Each end of a robot's forearm tube needs an end piece that couples it to the next link and can be undone from outside with a thin spanner.

Measured from the link's seat: the seat is a recess Ø72, 7 deep. Ten M3 × 14 hexagon screws stand in it on Ø63, 6.4 across corners, with washers of Ø6; at least 5 of thread must hold. The spanner needs 5 of height behind the coupling. A 3 mm locating screw comes in radially at 4 and reaches in to radius 34. The aluminium tube, Ø76, ends at 13. Its mouth is Ø72 for 2.5, then Ø69 for another 21. A cable runs through the middle.

Bending is 50 N m lasting and 204 at peak. The tube's two ends must be clocked to each other. 6,000 a year.

Apart from its holes the piece is round, so it is turned from 6061-T6 and then milled.

The coupling disc is Ø71.8 × 8, which leaves each screw 5.5 of thread. Its ten keyholes have eyes of 6.8 that pass the heads and slots of 3.4 that hold them after a 10° twist. A notch takes the locating screw.

Behind the disc a groove 5 wide goes down to Ø50 for the spanner. That is the weakest section: with a bore of Ø40, 204 N m gives 204,000 × 25/181,000 = 28 MPa, far below what 6061-T6 bears.

A shoulder of Ø71.6 fills the tube's mouth. The spigot behind it is Ø68.9 × 20 and leaves 0.06 for adhesive all round. A 4 mm cross hole at 19.5 takes a pin that clocks the flange while the glue is wet.

The model, in FreeCAD:

```python
"""Forearm flange."""

import math
import FreeCAD as App
import Part
from FreeCAD import Vector


class SMALL:
    neck = 38  # side port
    port, floor = 48.5, 41.5  # side port's end, its floor
    flange_r = 36  # output flange
    bolt, bolts, bolt_r, eye, twist = 3, 10, 31.5, 6.8, 10  # keyhole coupling
    link_t, head_room = 8, 5  # flanges of the links, and the spanner's room behind them


LEAD_IN = 0.5
GLUE_GAP = 0.06
FLANGE_PLAY = 0.2
LOCATOR = 3
LOCATOR_LENGTH = 4
FORE_R, FORE_WALL, FORE_GAP, FORE_SPIGOT = 38, 4, 6, 20
LINK_PIN = 4
LINK_PIN_AT = 6.5
CLEAR = {2: 2.4, 2.5: 2.9, 3: 3.4, 4: 4.5, 6: 6.6, 8: 9}
Z_AXIS = Vector(0, 0, 1)


def polar(r, angle, z=0):
    return Vector(r * math.cos(math.radians(angle)), r * math.sin(math.radians(angle)), z)


def spaced(count, first=0):
    return [first + 360 * k / count for k in range(count)]


def chamfered(corners):
    """(r, z) corners of a turned section; a third number chamfers that corner."""
    points = []
    for before, corner, after in zip(corners[-1:] + corners, corners, corners[1:] + corners[:1]):
        here = Vector(corner[0], 0, corner[1])
        if len(corner) > 2:
            for other in (before, after):
                points.append(here + (Vector(other[0], 0, other[1]) - here).normalize() * corner[2])
        else:
            points.append(here)
    return points


def section(corners):
    points = chamfered(corners)
    return Part.Face(Part.makePolygon(points + points[:1]))


def bolt_angles(s):
    return spaced(s.bolts, 180 / s.bolts)


def lip(s):
    return s.port - s.floor


def keyhole(s):
    """Outline of a slot that starts on the x axis and ends in its eye"""
    half, eye_r = CLEAR[s.bolt] / 2, s.eye / 2
    inner, outer = s.bolt_r - half, s.bolt_r + half

    def meets_eye(r):
        cosine = (r**2 + s.bolt_r**2 - eye_r**2) / (2 * r * s.bolt_r)
        return s.twist - math.degrees(math.acos(cosine))

    inner_end, outer_end = meets_eye(inner), meets_eye(outer)
    eye_far = polar(s.bolt_r, s.twist) + polar(eye_r, s.twist + 90)
    arcs = [
        Part.Arc(polar(inner, 0), Vector(s.bolt_r, -half, 0), polar(outer, 0)),
        Part.Arc(polar(outer, 0), polar(outer, outer_end / 2), polar(outer, outer_end)),
        Part.Arc(polar(outer, outer_end), eye_far, polar(inner, inner_end)),
        Part.Arc(polar(inner, inner_end), polar(inner, inner_end / 2), polar(inner, 0)),
    ]
    return Part.Face(Part.Wire([arc.toShape() for arc in arcs]))


def locator_notch(s):
    middle, r = s.neck - LOCATOR_LENGTH + 4.2, (LOCATOR + 0.1) / 2
    left, right = middle - 5 + r, middle + 5 - r
    outline = [
        Part.LineSegment(Vector(left, -r, 0), Vector(right, -r, 0)),
        Part.Arc(Vector(right, -r, 0), Vector(right + r, 0, 0), Vector(right, r, 0)),
        Part.LineSegment(Vector(right, r, 0), Vector(left, r, 0)),
        Part.Arc(Vector(left, r, 0), Vector(left - r, 0, 0), Vector(left, -r, 0)),
    ]
    return Part.Face(Part.Wire([edge.toShape() for edge in outline]))


def keyholes(s, thickness):
    """The male half of a coupling, in a flange whose face is at z = 0: screw heads pass the eyes, and a twist brings them over the slots."""
    hole = keyhole(s).extrude(Vector(0, 0, thickness))
    holes = [hole.rotated(Vector(0, 0, 0), Z_AXIS, angle) for angle in bolt_angles(s)]
    return holes + [locator_notch(s).extrude(Vector(0, 0, lip(s) - 1))]


def waist_r(s):
    return s.bolt_r - 6.5


def arm_flange_profile(s, tube_r, wall, start, spigot, shoulder_r):
    """Keyhole flange, room for heads and spanner, shoulder, and the spigot that is bonded into the tube"""
    waist, seat, z = waist_r(s), tube_r - wall - GLUE_GAP, start - s.floor
    bore, heads = min(waist, tube_r - wall) - 5, s.link_t + s.head_room
    return [(bore, 0, LEAD_IN), (s.flange_r - FLANGE_PLAY / 2, 0, LEAD_IN), (s.flange_r - FLANGE_PLAY / 2, s.link_t), (waist, s.link_t), (waist, heads),
            (shoulder_r, heads), (shoulder_r, z), (seat, z), (seat, z + spigot, 1), (bore, z + spigot, LEAD_IN)]


FORE_SHOULDER = 2.5  # lies inside the tube's end
FORE_FLANGE = arm_flange_profile(SMALL, FORE_R, FORE_WALL - 0.5, SMALL.port + FORE_GAP + FORE_SHOULDER, FORE_SPIGOT, SMALL.flange_r - 0.2)


def cross_pin(r, z):
    """On a tube's surface, in line with the flanges' locating notches."""
    return Vector(r, 0, z)


FORE_PIN = cross_pin(FORE_R, lip(SMALL) + FORE_GAP + LINK_PIN_AT)
FORE_PIN_HOLE = FORE_R - FORE_FLANGE[0][0] + 1

flange = section(FORE_FLANGE).revolve(Vector(0, 0, 0), Z_AXIS, 360)
flange = flange.cut(keyholes(SMALL, SMALL.link_t))
flange = flange.cut(Part.makeCylinder(LINK_PIN / 2, FORE_PIN_HOLE, FORE_PIN, Vector(-1, 0, 0)))

result = flange.removeSplitter()
Part.show(result)
```
